- Joins a gearhead's output shaft to a wheel axle, end to end, in the drive of a small robot.
- All distances run from the gearhead's front face. Its shaft is 21 mm thick up to 4, then 18 up to its end at 21. The axle begins at 22 and is 18 mm thick up to 36, where it thickens to 20.
- Both shafts are 18 mm, with 6 mm parallel keys that stand 2.5 proud.
- The gearhead's centring collar ends at 3. A nut sits on the axle from 37.
- It turns inside a fixed housing with a bore of 50.
- Tools reach it only through two 11 mm holes in the housing, at 12 and 28. They run square to the shaft, 16 beside its axis.
- Torque: 20 N m rated and 40 peak, often reversed. There must be no rattle.
- 300 a year.

Reversing torque hammers a plain keyed sleeve loose, so this one also clamps. It is turned from C45 bar, 44 in diameter and 31 long, with an 18 mm bore. A broached keyway runs right through. A 2 mm slit on the opposite side lets the sleeve close on both shafts.

Two M6 screws cross the slit, 16 from the axis and 8 and 24 from the gearhead end. There they line up with the access holes, one over each shaft. Their heads sit on milled flats 6 mm from the slit's middle, so the outermost corner of a head sweeps a radius of 24.2 in the housing's 25.

The keys must carry the peak alone if a screw slackens. 40 N m at a radius of 9 is 4.4 kN, and on the shorter of the two keys' flat sides, about 10 x 2.5, that gives 180 MPa, which C45 bears.

The sleeve needs room endways: the shafts' shoulders, at 4 and 36, lie 32 apart. If it were 32 long too, ordinary tolerances could jam it between them and keep the gearhead off its seat. So it is 31 long, and ends 1 mm short of the axle's shoulder.

CAD program (OpenSCAD, mm):

```openscad
// Coupling. Slit, and clamped on each shaft for about 55 N m; the keys only back that up.
//
// z runs along the shafts toward the wheel; the gearhead's front face lies at z = 138.

$fn = 96;
eps = 0.01;

CLEAR = 6.6;  // for M6

GEAR_SHAFT = 18;
COUPLING_Y = [142, 173];  // ends 1 short of the axle's shoulder, so that it can't jam between the shafts
COUPLING_D = 44;
COUPLING_SLIT = 2;
CLAMP_X = -16;
CLAMP_SEAT = 6;
COUPLING_SCREW_Y = [150, 166];
COUPLING_KEYWAY = [11.8, 6];  // reach, width

length = COUPLING_Y[1] - COUPLING_Y[0];


module rounded(x0, x1, y0, y1, radius) {
    translate([x0 + radius, y0 + radius])
        offset(r = radius)
            square([x1 - x0 - 2 * radius, y1 - y0 - 2 * radius]);
}

// A ring, with lead-in chamfers of size e.
module ring(bore, outside, z0, z1, e) {
    r = bore / 2;
    big = outside / 2;
    rotate_extrude($fn = 192)
        polygon([
            [r + e, z0], [big - e, z0], [big, z0 + e], [big, z1 - e],
            [big - e, z1], [r + e, z1], [r, z1 - e], [r, z0 + e]
        ]);
}

module keyway(reach, width) {
    translate([0, -width / 2, COUPLING_Y[0] - eps])
        cube([reach, width, length + 2 * eps]);
}

module slit() {
    translate([-COUPLING_D, -COUPLING_SLIT / 2, COUPLING_Y[0] - eps])
        cube([COUPLING_D, COUPLING_SLIT, length + 2 * eps]);
}

// A flat seat for the screw's head, open to the outside.
module clamp_seat(y) {
    translate([0, CLAMP_SEAT + COUPLING_D / 2, 0])
        rotate([90, 0, 0])
            linear_extrude(COUPLING_D / 2)
                rounded(-COUPLING_D / 2 - 8, CLAMP_X + 5.5, y - 5.5, y + 5.5, 5.4);
}

// Clearance from the seat to the slit, and a through thread beyond it.
module clamp_screw(y) {
    translate([CLAMP_X, CLAMP_SEAT + eps, y])
        rotate([90, 0, 0])
            cylinder(d = CLEAR, h = CLAMP_SEAT - COUPLING_SLIT / 2 + 2 * eps);
    translate([CLAMP_X, 0, y])
        rotate([90, 0, 0])
            cylinder(d = 6, h = 19);
}


difference() {
    ring(GEAR_SHAFT, COUPLING_D, COUPLING_Y[0], COUPLING_Y[1], 0.5);
    keyway(COUPLING_KEYWAY[0], COUPLING_KEYWAY[1]);
    slit();
    for (y = COUPLING_SCREW_Y) {
        clamp_seat(y);
        clamp_screw(y);
    }
}
```
